- The oscillating mass of a clock that beats 12,600 times an hour. It swings up to about 235° each way.
- The hairspring has 0.0026 N mm per radian, so everything on the staff together must have 21.6 g mm². The other pieces bring about 0.2.
- Staff: a 1.52 mm seat behind a 2.2 mm shoulder. Datum: that shoulder and the staff's axis.
- A hardened impulse pin, 0.5 mm across and 2.2 mm long, stands 2.1 mm from the axis and reaches 1.4 mm in front of the datum. It takes a knock at every beat.
- Beside it, a lever's arbor leaves a radius of 7.78 mm free.
- The lever lies 0.6 mm in front of the datum.
- It will be poised after assembly by taking off metal.
- 20,000 a year, dry room.

Inertia is best bought at the rim, where it costs the least weight on the pivots. The lever's arbor allows 7.78 mm, so I make the wheel 15 mm across, 0.28 mm clear.

In brass C260, 0.8 mm thick, a rim 1.3 mm wide has π/2 x (7.5⁴ - 6.2⁴) x 0.8 x 0.0085 = 18 g mm². Three arms of 1.9 mm and a 4.4 mm hub bring it to a little over 21, which is what the spring asks. Brass is heavy, non-magnetic and easy to drill for poising.

One stamping gives rim and arms. The 1.5 mm bore and the pin's hole are then reamed, because both are press fits. The pin's hole, 0.49 mm, falls at the edge of the hub, so I put one arm there: it carries the metal round the hole outward. At 0.8 mm thick the wheel grips the pin over more than one and a half diameters.

The part in CadQuery (millimetres):

```python
"""Balance wheel. The impulse pin stands in the arm on -x."""

import cadquery as cq

SEAT = 1.5
PIN_HOLE = 0.49
IMPULSE_R = 2.1
BALANCE_D, BALANCE_RIM, BALANCE_T = 15, 1.3, 0.8


def crossings(hub, rim, arms, width, thickness):
    """The openings between a wheel's arms."""
    openings = cq.Workplane("XY").circle(rim).circle(hub).extrude(thickness)
    arm = cq.Workplane("XY").box(2 * rim, width, thickness, centered=(False, True, False))
    for i in range(arms):
        openings = openings.cut(arm.rotate((0, 0, 0), (0, 0, 1), i * 360 / arms))
    return openings.edges("|Z").fillet(0.5)


bore = SEAT

balance = (
    cq.Workplane("XY")
    .circle(BALANCE_D / 2)
    .extrude(BALANCE_T)
    .cut(
        crossings(2.2, BALANCE_D / 2 - BALANCE_RIM, 3, 1.9, BALANCE_T)
        .rotate((0, 0, 0), (0, 0, 1), 180)
    )
    .faces(">Z")
    .workplane(origin=(0, 0, BALANCE_T))
    .hole(bore)
    .pushPoints([(-IMPULSE_R, 0)])
    .hole(PIN_HOLE)
)

result = balance
```
